- Pivot for the tail of a robot thumb's actuator, which a person can withdraw to free the thumb when power is off. Datum: middle of the actuator's eye; z up along the pivot. Sizes in mm.
- Eye: 3 thick, 3 bore; it turns a few degrees on the pivot.
- Aluminium clevis: slot 3.2 wide. Upper ear up to z 3.8, with a 3 mm bore. Lower ear down to z −9.85, with room for a bore or thread of up to 4 mm.
- A flat screwdriver comes from below through an opening 4.6 wide. 12 is free below the lower ear.
- Load across the pivot: 280 N from the drive, and up to 900 N when the locked actuator is forced.
- It must come out of the eye under load, and should not drop into the hand.
- 300 a year.

The pivot has to be pulled out while the eye leans on it, so a thread does the pulling. One turned piece of 42CrMo4 is both the screw and the pin.

The upper end is ground to 2.97 mm and crosses the slot into the upper ear. Held on both sides, it sees 900 / (2 × 6.9) = 65 MPa in shear when the actuator is forced.

Below it the M4 thread fills most of the lower ear. At 0.7 mm pitch, eight turns draw the tip down 5.6 mm, from z = 3.8 to −1.8, which is just clear of the eye. Nearly 2 mm of thread is still engaged then, so the screw stays in the clevis.

The head is 5.5 mm across and seats on the ear's underside. Its slot is 1.2 mm wide and 1.1 mm deep. A neck under the head gives the thread a clean end. The screw is blackened after grinding.

The part in build123d (millimetres):

```python
"""Release screw. The swing actuator's tail pin. Eight turns from the wrist's face draw it out of the eye under any load, and the thumb swings free"""

from build123d import *

PIVOT = 3
PLAY = 0.03
LEAD_IN = 0.3
JOINT_PLAY = 0.1                                # this, FLANGE_T, BRACKET_Z and LUG_T give CARRIER_HALF, 9.85 from the eye's middle to the lower ear's underside
FLANGE_T = 0.45
SLOT = 3.2
LINK_HALF = 3.8
M4 = 4
RELEASE_HEAD = (5.5, 2)
RELEASE_SLOT = (1.2, 1.1)
RELEASE_NECK = (3, 1.5)
BRACKET_Z = (32.3, 45.3)
LUG_T = 2.8
CARRIER_GAP = (BRACKET_Z[0] - FLANGE_T - JOINT_PLAY, BRACKET_Z[1] + FLANGE_T + JOINT_PLAY)
CARRIER_HALF = (CARRIER_GAP[1] - CARRIER_GAP[0]) / 2 + LUG_T
FAR = 200                                       # well outside every piece


def turned_part(*profile):
    with BuildPart() as part:
        with BuildSketch(Plane.XZ):
            Polygon(*profile, align=None)
        revolve(axis=Axis.Z)
    return part.part


def release_screw_profile():
    """(r, z) from the head's face to the tip: neck, M4 thread and ground pin. The head bears on z = 0, which is 9.85 below the middle of the eye."""
    (head, high), (neck, wide), r = RELEASE_HEAD, RELEASE_NECK, (PIVOT - PLAY) / 2
    thread, end = CARRIER_HALF - SLOT / 2 - 0.25, CARRIER_HALF + LINK_HALF
    return [(0, -high), (head / 2 - LEAD_IN, -high), (head / 2, LEAD_IN - high), (head / 2, 0), (neck / 2, 0), (neck / 2, wide), (M4 / 2, wide), (M4 / 2, thread - M4 / 2 + r), (r, thread),
            (r, end - LEAD_IN), (r - LEAD_IN, end), (0, end)]


with BuildPart() as screw:
    add(turned_part(*release_screw_profile()))
    with Locations((0, 0, -RELEASE_HEAD[1])):
        Box(FAR, *RELEASE_SLOT, align=(Align.CENTER, Align.CENTER, Align.MIN), mode=Mode.SUBTRACT)

result = screw.part
```
